So that a customer can change a gas analyzer's filament with hand tools, this insulating part carries the filament's two metal posts, 6.35 mm wide at the foot, and lifts straight off the anode plate. From that plate's top face and axis: the posts stand 4 mm up at radius 10.5 mm, at 135 and 315 degrees, over 2 mm wires; a 10 mm grid rises through the middle; 5 mm bushes at 0 and 180 degrees, radius 11 mm, and 5.5 mm terminals at 45 and 225 degrees, radius 10.5 mm, stay behind. Two M1.6 screws at 90 and 270 degrees, radius 11 mm, are free to hold it, with 4 mm washers 1.5 mm above the plate, and a cylindrical electrode, 29.4 mm in bore, its edge 2.5 mm up, must be centred; 300 a year, in high vacuum beside a 6 W filament, baked at 200 °C.

Lifting the filament off must not disturb the electrodes beneath, so this disc goes round everything that stays. It is alumina, which insulates, bears the heat and can be metallised for brazing the posts. It is pressed along its axis and fired, and both flat faces are ground.

- **Notches:** open to the rim, 5.4 mm wide for the bushes and 6.2 mm for the terminals. The bushes' screws keep the stack clamped while the carrier is off, and the terminals' screws can be reached from the side.
- **Own screws:** 2 mm holes at the foot of 4.4 mm wells. The wells leave 1.5 mm of ceramic, as the screws need, and sink the heads below the top.
- **Step:** 29.7 mm across below, 29.1 mm from 2.4 mm up. The upper part centres the electrode with 0.15 mm a side.
- **Bore:** 11.5 mm, 0.75 mm a side round the grid.
- **Wire holes:** 2.8 mm, an easy fit on the wires.

The model, in build123d:

```python
"""Filament carrier. With its two posts and the filament it is changed as one unit. Its narrower upper part centres the cylindrical electrode. With stock: as fired."""

from math import cos, radians, sin
from types import SimpleNamespace as Sizes
from build123d import *

M1_6 = Sizes(d=1.6, pitch=0.35, clear=1.8, loose=2, head=3, key=1.5)
RING_LEAD_HOLE = 2.8
ROD_ANGLES = (0, 90, 180, 270)
LEAD_R = 10.5
FOCUS_ANGLE, ANODE_ANGLE, FILAMENT_ANGLES = 45, 225, (135, 315)
STACK_R = 11
STACK_ANGLES, CARRIER_ANGLES = ROD_ANGLES[::2], ROD_ANGLES[1::2]
BUSH_H = 1.5
CARRIER = Sizes(d=29.7, t=4, bore=11.5, seat=29.1, step=1.6, bush=5.4, terminal=6.2, well=4.4)
UP = (Align.CENTER, Align.CENTER, Align.MIN)
DOWN = (Align.CENTER, Align.CENTER, Align.MAX)


def polar(r, angle):
    return r * cos(radians(angle)), r * sin(radians(angle))


def upright(r, angle, z):
    """A place off the axis, with its x pointing outward."""
    return Rot(Z=angle) * Pos(r, 0, z)


FILAMENT_SPOTS = [polar(LEAD_R, a) for a in FILAMENT_ANGLES]


def holes(places, d, depth=None):
    """Holes in the piece being built, down the z of each place; through if no depth is given."""
    with Locations(*places):
        if depth:
            Cylinder(d / 2, depth, align=DOWN, mode=Mode.SUBTRACT)
        else:
            Hole(d / 2)


def notches(angles, wide, depth):
    """Round-ended notches in the piece being built, from the leads' circle out to the rim."""
    with BuildSketch() as sketch:
        for a in angles:
            add(upright(LEAD_R + wide, a, 0) * SlotCenterToCenter(2 * wide, wide, mode=Mode.PRIVATE))
    extrude(sketch.sketch, depth, mode=Mode.SUBTRACT)


stock = 0.0

c = CARRIER
with BuildPart() as carrier:
    Cylinder(c.d / 2, c.t - c.step + stock, align=UP)
    Cylinder(c.seat / 2, c.t + 2 * stock, align=UP)
    Hole(c.bore / 2)
    notches(STACK_ANGLES, c.bush, c.t + 2 * stock)
    notches((FOCUS_ANGLE, ANODE_ANGLE), c.terminal, c.t + 2 * stock)
    holes(FILAMENT_SPOTS, RING_LEAD_HOLE)
    with Locations(*[(*polar(STACK_R, a), c.t + stock) for a in CARRIER_ANGLES]):
        CounterBoreHole(M1_6.loose / 2, c.well / 2, c.t - BUSH_H)

result = Pos(Z=-stock) * carrier.part
```
